A soft lithium pouch lies under the circuit board of a toy quadcopter, and nothing hard may press into it. Please design the layer that protects it and helps hold it down.

Measure from the pouch's top face. The pouch is 17 mm wide and 15 mm long, its long edges rounded at 1.5 mm; a taped protection board continues beyond its front end and sits lower. The circuit board's underside is 2.6 mm above the pouch. A slide switch hangs from it near the rear end, with its underside 1.2 mm above the pouch. In the middle a soft pad, 5.5 mm square and 2 mm thick when free, is stuck under the board and presses down on your piece.

The pouch swells a little with age and must find room. The piece is fitted by hand on the open chassis. Yearly need is 200,000.

Only something soft can fill this gap and still give way to a swelling pouch, so the piece is self-adhesive foam sheet, die cut.

It is 16 x 15 mm. That covers the pouch's whole length and its flat top, and stops 0.5 mm inside each long side so that it does not hang over the edge. The corners have a 1 mm radius.

The thickness is 1.5 mm. Under the switch, where there is 1.2 mm, the foam is squeezed by a fifth and keeps the hard case off the pouch. In the middle it works with the 2 mm pad: 3.5 mm of foam in 2.6 mm is squeezed by about a quarter, which holds the cell down. Elsewhere 1.1 mm stays free above it. A sheet thick enough to fill the whole 2.6 mm would be crushed to less than half under the switch and would press hard on the pouch there.

CAD program (FreeCAD, mm):

```python
"""Cell cushion."""

import FreeCAD as App
import Part
from FreeCAD import Vector

CELL_L = 17
CELL_HEAD = 2
CUSHION_W, CUSHION_T = 16, 1.5  # covers the pouch; the gap it lies in is 1.2 mm under the switch and 2.6 under the board
FOAM_CORNER = 1

cushion_l = CELL_L - CELL_HEAD
cushion = Part.makeBox(CUSHION_W, cushion_l, CUSHION_T, Vector(-CUSHION_W / 2, -cushion_l / 2, 0))
upright = [e for e in cushion.Edges if e.BoundBox.ZLength > CUSHION_T / 2]
cushion = cushion.makeFillet(FOAM_CORNER, upright)

result = cushion
Part.show(result)
```
